On a pipette whose lower half turns, the ejector arm stays with the handle, so the tip stripper needs a part that the arm can press at any angle. The arm's toe, 3 mm wide, comes down from 13.0 mm radius outwards, 4.0 mm above the stripper's top plate, and pushes 7 mm with at most 50 N. The part joins the plate in a 19.0 mm hole, 3 mm deep and opening to 19.4 mm below, and slides with it on a fixed 16 mm neck without jamming; for a spanner, the neck is cut to a hexagon 13.8 mm across flats, from 3.7 mm above the resting plate's top to 2.8 mm below it; there is free room to 16 mm radius above the plate. It meets ethanol and 121 °C steam, and 10,000 are made each year.

A full ring answers "any angle". Its rim is 29 mm across, so 1.5 mm of the toe always lands on it.

The push comes about 13.75 mm off the axis and tries to tilt the collar on the neck. The bore is therefore 10 mm long, from the rim's top to the spigot's end. The neck's hexagon takes some of that away: its corners give the bore's top more play than the round does, so late in the stroke the tilted bore bears on the round edge below the hexagon, about 8 mm above the spigot's end. It would jam only at a friction above 8 / (2 × 13.75) = 0.29. Dry polypropylene can come near that, so the slide is to be tested dry. Draft takes the bore from 16.5 to 16.3 mm, a running fit throughout.

The spigot is 19.1 mm across for the 3 mm of its seat, which gives 0.1 mm of press. Below that it tapers by 8° a side as a lead-in. No screw or glue is needed.

Polypropylene resists steam and ethanol. The 2 mm rim overhangs its 24.5 mm waist, and at 50 N its root sees roughly 20 MPa. That is the part's weak point, to be tested.

CAD program (OpenSCAD, mm):

```openscad
// Ejector collar.

$fn = 96;

DRAFT = 0.6;
PLAY = 0.3;  // on the diameter, between mouldings that run on each other
PRESS = 0.1;
HANDLE_Z = 128.5;
PLATE_TOP = 124.3;
COLLAR_D = 29;
WAIST_D = 24.5;
SPIGOT_D = 19;
SPIGOT_L = 6;
COLLAR_TOP = HANDLE_Z - 0.2;
SWIVEL_D = 16;

COLLAR_DRAFT = 2;
COLLAR_FILLET = 0.8;
LEAD_Z = -3;  // the spigot tapers below this
LEAD_DRAFT = 8;

// What a drafted wall moves in over this length.
function lean(length, taper = DRAFT) = abs(length) * tan(taper);

top = COLLAR_TOP - PLATE_TOP;
spigot_r = (SPIGOT_D + PRESS) / 2;
bore_r = (SWIVEL_D + PLAY + 0.2) / 2;

// Centre of the fillet under the collar, tangent to its drafted wall.
fillet_x = COLLAR_D / 2 - lean(top / 2 - COLLAR_FILLET, COLLAR_DRAFT)
    - COLLAR_FILLET / cos(COLLAR_DRAFT);
fillet_z = top / 2 + COLLAR_FILLET;
fillet_steps = 16;

rotate_extrude()
    polygon(concat(
        [
            [bore_r - lean(top + SPIGOT_L), -SPIGOT_L],
            [spigot_r - lean(SPIGOT_L + LEAD_Z, LEAD_DRAFT), -SPIGOT_L],
            [spigot_r, LEAD_Z],
            [spigot_r, 0],
            [WAIST_D / 2 - lean(top / 2, COLLAR_DRAFT), 0],
            [WAIST_D / 2, top / 2]
        ],
        [
            for (i = [0 : fillet_steps])
                let (a = -90 + i * (90 - COLLAR_DRAFT) / fillet_steps)
                    [fillet_x + COLLAR_FILLET * cos(a), fillet_z + COLLAR_FILLET * sin(a)]
        ],
        [
            [COLLAR_D / 2, top],
            [bore_r, top]
        ]
    ));
```
